The pelvis frame of a 2.4 kg walking robot ties the waist actuator to the two actuators that turn the legs, and must hold them true while one hip passes on 2.5 N m about the fore-aft axis. Measured from the middle of the waist axis (y back, z up), the waist case is 31 mm wide with its front at y -15.5, an M3 thread at z 0, and M2 threads at x ±8, z -8 and -24, and at x ±2.5, z -24; the leg cases, also 31 wide, stand at x ±46 from y -13 to 31, with M2 threads in their tops (z -7.5) 8 mm either side of x ±46 at y 18 and 26, behind a 12 mm boss at y 0, and in their outer sides at y 8, z -15 and y 24, z -31. Over the width of the waist case the trunk's link stays outside a 20 mm radius round the waist axis, but beside the case it swings forward as low as that axis, and the legs' links pass under the frame more than 40 mm below that axis; two frames are needed a year.

Three cases have to be held on faces that point forward, up and outward. One folded sheet reaches them all: a front plate on the waist case, with a roof and an outer wall folded back round each leg case. Laser cutting and folding need no tooling for two a year, and 5052-H32 takes a bend of one thickness.

The sheet is 2 mm. The narrowest place is the bar between waist and leg case, 21 mm high with an 8 mm high window. If it took the whole 2.5 N m in its plane, the stress would be about 19 MPa.

Roof and walls run back to y 30, almost the full depth of the cases, to reach the rear screws. The roof has a 12.4 mm hole round each boss. The M2 screws' holes are 2.2 mm, but 2.6 in the outer walls, where the errors of two folds add up. The plate ends 8 mm above the waist axis, where it is only as wide as the waist case, and 36 below it, clear of the moving links.

The model, in build123d:

```python
"""Pelvis. A front plate for the waist servo, with a roof and an outer wall folded round each yaw servo.
The origin lies 75 mm below the middle of the waist axis."""

from build123d import *

T = 1.5
FRAME_T = 2  # thickness of this sheet and of the legs' links
CORNER = 2
M2_CLEAR = 2.2
M3_CLEAR = 3.2
M2_WIDE = 2.6  # where two folds place a hole
CASE = 31
HALF = CASE / 2
TAIL = 31
HORN_Z = HALF + 4
BOSS_D = 12
GRID, PAIR = 8, 2.5
NEAR, MID, FAR = 8, 18, 24  # rows of M2 inserts, from the shaft toward the tail
LAST = MID + GRID
FACE_HOLES = [(s, w) for s in (MID, LAST) for w in (-GRID, GRID)]
HIP_LEG = 30.5
HIP_X = 46
YAW_Z = HIP_LEG + FRAME_T + HORN_Z
WAIST_Z = 75
PELVIS_LOW, PELVIS_ARCH, PELVIS_BAR, PELVIS_TOP = 39, 43, 66, 83
PELVIS_WINDOW = (18, 27, 48.5, 56.5)


def outline(*corners):
    """A polygon of corners (x, y) or (x, y, radius)."""
    with BuildSketch() as shape:
        points = [c[:2] for c in corners]
        clockwise = sum((b[0] - a[0]) * (b[1] + a[1]) for a, b in zip(points, points[1:] + points[:1])) > 0
        Polygon(*(points[::-1] if clockwise else points), align=None)
        for x, y, radius in (c for c in corners if len(c) == 3):
            fillet(shape.vertices().sort_by_distance((x, y, 0))[0], radius)
    return shape.sketch


def symmetric(*corners):
    """An outline from the corners of its +x half."""
    return outline(*corners, *[(-c[0], *c[1:]) for c in reversed(corners) if c[0]])


def holes(points, diameter=M2_CLEAR):
    with BuildSketch() as shape:
        with Locations(*points):
            Circle(diameter / 2)
    return shape.sketch


def fold(path, t=T):
    """The section of a sheet whose inner face follows path, turning left at each corner."""
    ways = [(Vector(*b) - Vector(*a)).normalized() for a, b in zip(path, path[1:])]
    outs = [Vector(w.Y, -w.X) * t for w in ways]
    shifts = [outs[0], *(a + b for a, b in zip(outs, outs[1:])), outs[-1]]
    outer = [(x + s.X, y + s.Y) for (x, y), s in zip(path, shifts)]
    return outline(path[0], *[(*p, t) for p in path[1:-1]], path[-1], outer[-1], *[(*p, 2 * t) for p in outer[-2:0:-1]], outer[0])


def swapped(points):
    return [(b, a) for a, b in points]


PELVIS_BRIGHT = [(-PAIR, WAIST_Z - FAR), (PAIR, WAIST_Z - FAR)]
PELVIS_BLACK = [(w, WAIST_Z - s) for w in (-GRID, GRID) for s in (NEAR, FAR)]
PELVIS_SIDE_HOLES = [(NEAR, YAW_Z + GRID), (FAR, YAW_Z - GRID)]

t, inner, outer, roof = FRAME_T, HIP_X - HALF, HIP_X + HALF, YAW_Z + HALF
wall_top, roof_end, depth = roof - 2 * t, outer - 2 * t, TAIL - 1
x0, x1, z0, z1 = PELVIS_WINDOW
with BuildPart() as pelvis:
    with BuildSketch(Plane.XZ.offset(HALF)):
        add(symmetric((inner, PELVIS_ARCH, t), (inner, PELVIS_LOW, 1), (outer - t, PELVIS_LOW), (outer - t, wall_top), (roof_end, wall_top), (roof_end, roof - t), (inner, roof - t), (inner, PELVIS_BAR - t), (HALF, PELVIS_BAR - t, t), (HALF, PELVIS_TOP, 3)))
        for side in (-1, 1):
            add(outline(*[(side * x, z, CORNER) for x, z in ((x0, z0), (x1, z0), (x1, z1), (x0, z1))]), mode=Mode.SUBTRACT)
        add(holes(PELVIS_BRIGHT + PELVIS_BLACK), mode=Mode.SUBTRACT)
        add(holes([(0, WAIST_Z)], M3_CLEAR), mode=Mode.SUBTRACT)
    extrude(amount=t)
    with BuildPart() as wing:
        extrude(Plane.YZ.offset(inner) * fold([(depth, roof), (-HALF, roof), (-HALF, roof - 3 * t)], t), amount=roof_end - inner)
        extrude(Plane.XY.offset(PELVIS_LOW) * fold([(outer - 3 * t, -HALF), (outer, -HALF), (outer, depth)], t), amount=wall_top - PELVIS_LOW)
        fillet([e for e in wing.edges().group_by(Axis.Y)[-1] if e.length < 1.5 * t], CORNER)
        with BuildSketch(Plane.XY.offset(roof)):
            with Locations((HIP_X, 0)):
                Circle(BOSS_D / 2 + 0.2)
                add(holes(swapped(FACE_HOLES)))
        extrude(amount=t, mode=Mode.SUBTRACT)
        extrude(Plane.YZ.offset(outer) * holes(PELVIS_SIDE_HOLES, M2_WIDE), amount=t, mode=Mode.SUBTRACT)
        mirror(about=Plane.YZ)

result = pelvis.part
```
